One cap on a car's window switch rocks between two held positions to cut the passengers' window feed. Datum: x = 0, z = 0 on its pivot line, y = 0 at the switch's middle; +x points away from the other caps (mm).

- Pivot: springy plastic loops, inner faces at y = ±17.6, with openings 2.75 wide; the cap is pushed in from above.
- Stops: ribs at y = ±8, from x = -8 to -13 and 9 to 14, meet a flat underside at z = 2.8, at 9° down toward -x and 4° toward +x.
- Peaks on the body, at x = 0 and y = ±15.5, reach z = 2.6 and may bear a hard push.
- At y = 11 it guides a plunger, 3.0 across, whose body ends at z = -3.4, and a spring above it, 2.6 across and 15.2 long as fitted. Neither may drop out of a loose cap; a spigot on the plunger grips the spring's lower end. Spring force is up to 6.3 N.
- A slot in the body, 8.3 by 5.9, surrounds the guide at z = -6.8.
- A partition stands at x = -12.1.
- Yearly: 100,000, for -40 to +85 °C.

PC-ABS is tough enough for a snapped-in cap at 85 °C. It is injection moulded, hollow from below with 1.5 mm walls, and a slide forms each trunnion.

The top is an oval 42 by 20.8 mm, with a square skirt on the -x side. The cap's flat lower edge at z = 2.8 lands on the stop ribs.

Two cheeks carry 2.5 mm trunnions that reach 1.1 mm into the loops. They are bevelled below, so that they spread the loops on the way in. A web from cheek to cheek stands just over the peaks and passes a hard push to them.

One post, 5.3 mm across, hangs to z = -10 and guides the plunger in a 3.25 mm bore. The slot leaves it 0.2 to 0.3 mm a side across and room to swing along. The bore ends at z = 11.8, where a taper narrows to 2.52 mm and grips the 2.6 spring, so it can't fall out when the cap is turned over.

The part in FreeCAD (millimetres):

```python
"""Lockout cap.

x and y are the brief's, but z = 0 lies 19 mm below the pivot line, which is at PIVOT_Z.
The tongues are the body's springy loops, and the rockers are the other caps.
"""

from math import radians, tan

import FreeCAD as App
import Part
from FreeCAD import Vector

DRAFT, INSIDE_R = 0.6, 0.5
PLAY, SIDE_PLAY = 0.25, 0.2  # moulded running fits
WALL = 1.5
ROW_Y = 11
TONGUE_W = 7
TONGUE_Y = 6.5
SHELF_Z = 10.2
FLANGE_Z = 21.8
CAP_DRAFT = 2
CAP_EDGE = 1
LOCK_L, LOCK_W, LOCK_Z, LOCK_TOP, SKIRT_TOP, SKIRT_STEP = 42, 20.8, FLANGE_Z, 32.3, 27.3, 0.1
PIVOT_Z, TRUNNION_D, SNAP = 19, 2.5, 1.1
CHEEK_T = 0.9
CAP_RIB_T = 1
POST_D = 5.3
POST_Z = 9
SLACK = 0.1
PLUNGER_D = 3
SPRING_D = 2.6
SEAT_L = 1.5
GRIP = 0.08

X_AXIS, Z_AXIS = Vector(1, 0, 0), Vector(0, 0, 1)


def slope(angle):
    return tan(radians(angle))


BEARING_Y = TONGUE_Y + (PIVOT_Z - SHELF_Z) * slope(DRAFT)  # a tongue's face at the pivot
CHEEK_Y = BEARING_Y - SIDE_PLAY
LOCK_BORE_END = LOCK_TOP - WALL


def polygon_face(points):
    return Part.Face(Part.makePolygon(points + points[:1]))


def rectangle(width, length, y, z):
    x, half = width / 2, length / 2
    return Part.makePolygon([
        Vector(-x, y - half, z),
        Vector(x, y - half, z),
        Vector(x, y + half, z),
        Vector(-x, y + half, z),
        Vector(-x, y - half, z),
    ])


def drafted_web(width, length, y, z, roof):
    """A rectangular web centred on y that widens by the draft from z up to the roof."""
    growth = 2 * (roof - z) * slope(DRAFT)
    return Part.makeLoft(
        [rectangle(width, length, y, z), rectangle(width + growth, length + growth, y, roof)],
        True,
        True,
    )


def drafted_slot(length, width, top, edge_r):
    """A slot along y that narrows from LOCK_Z up to its rounded top edge."""
    height, y = top - LOCK_Z, (length - width) / 2
    r = width / 2
    top_r = r - height * slope(CAP_DRAFT)
    middle = polygon_face([
        Vector(-r, -y, LOCK_Z),
        Vector(r, -y, LOCK_Z),
        Vector(top_r, -y, top),
        Vector(-top_r, -y, top),
    ]).extrude(Vector(0, 2 * y, 0))
    end = Part.makeCone(r, top_r, height, Vector(0, y, LOCK_Z), Z_AXIS, 180)
    slot = middle.multiFuse([end, end.rotated(Vector(), Z_AXIS, 180)]).removeSplitter()
    top_edges = [e for e in slot.Edges if all(abs(v.Z - top) < 1e-5 for v in e.Vertexes)]
    return slot.makeFillet(edge_r, top_edges)


def drafted_skirt(width, length, top):
    """A rectangular block on the -x side that narrows from LOCK_Z up to the top."""
    height = top - LOCK_Z
    inset = height * slope(CAP_DRAFT)
    wedge = Part.makeWedge(
        -width, 0, -length / 2, -length / 2 + inset, -width + inset,
        0, height, length / 2, length / 2 - inset, -inset,
    )
    return wedge.rotated(Vector(), X_AXIS, 90).translated(Vector(0, 0, LOCK_Z))


def pivots(row_y, cheek_l, wall_y, roof):
    """Two cheeks with trunnions, whose ends are bevelled below to spread the tongues on the way in."""
    cheek_y, tip_y, low = row_y + CHEEK_Y, row_y + BEARING_Y + SNAP, PIVOT_Z - TRUNNION_D / 2
    trunnion = Part.makeCylinder(
        TRUNNION_D / 2,
        tip_y - cheek_y + CHEEK_T / 2,
        Vector(0, tip_y, PIVOT_Z),
        Vector(0, -1, 0),
    )
    bevel = polygon_face([
        Vector(-TRUNNION_D, cheek_y + 0.1, low),
        Vector(-TRUNNION_D, tip_y, low),
        Vector(-TRUNNION_D, tip_y, PIVOT_Z + 0.2),
    ]).extrude(Vector(2 * TRUNNION_D, 0, 0))
    cheek = drafted_web(cheek_l, CHEEK_T, cheek_y - CHEEK_T / 2, low - 0.5, roof)
    # a web over the trunnion ties the cheek to the cap's side
    web = drafted_web(
        TRUNNION_D + SLACK, wall_y - cheek_y, (cheek_y + wall_y - CHEEK_T) / 2, FLANGE_Z, roof
    )
    pivot = trunnion.cut(bevel).fuse(cheek).fuse(web)
    return [pivot, pivot.mirror(Vector(), Vector(0, 1, 0))]


def post(roof):
    height = roof - POST_Z
    return Part.makeCone(
        POST_D / 2, POST_D / 2 + height * slope(DRAFT), height, Vector(0, ROW_Y, POST_Z)
    )


def post_bore(end):
    bore_r, seat_z = (PLUNGER_D + PLAY) / 2, end - SEAT_L
    profile = polygon_face([
        Vector(0, ROW_Y, POST_Z),
        Vector(bore_r, ROW_Y, POST_Z),
        Vector(bore_r - (seat_z - POST_Z) * slope(DRAFT), ROW_Y, seat_z),
        Vector((SPRING_D - GRIP) / 2, ROW_Y, end),  # the spring's seat
        Vector(0, ROW_Y, end),
    ])
    return profile.revolve(Vector(0, ROW_Y, 0), Z_AXIS, 360)


def lockout_room():
    skirt_w = LOCK_W / 2 - WALL + SKIRT_STEP
    skirt = drafted_skirt(skirt_w, LOCK_L - 2 * WALL, SKIRT_TOP - WALL)
    room = drafted_slot(LOCK_L - 2 * WALL, LOCK_W - 2 * WALL, LOCK_TOP - WALL, INSIDE_R)
    return room.fuse(skirt).removeSplitter()


roof = LOCK_TOP - 1
cap = drafted_slot(LOCK_L, LOCK_W, LOCK_TOP, CAP_EDGE)
skirt_w = LOCK_W / 2 + SKIRT_STEP
# square skirt on the rockers' side
skirt = drafted_skirt(skirt_w, LOCK_L + SKIRT_STEP, SKIRT_TOP)
# a web from cheek to cheek bears on the peaks
rib = drafted_web(CAP_RIB_T, 2 * (ROW_Y + CHEEK_Y), 0, LOCK_Z, roof)

result = cap.fuse(skirt).removeSplitter().cut(lockout_room())
for part in pivots(ROW_Y, TONGUE_W, LOCK_L / 2 - 0.7, roof) + [rib, post(roof)]:
    result = result.fuse(part)
result = result.cut(post_bore(LOCK_BORE_END)).removeSplitter()
Part.show(result)
```
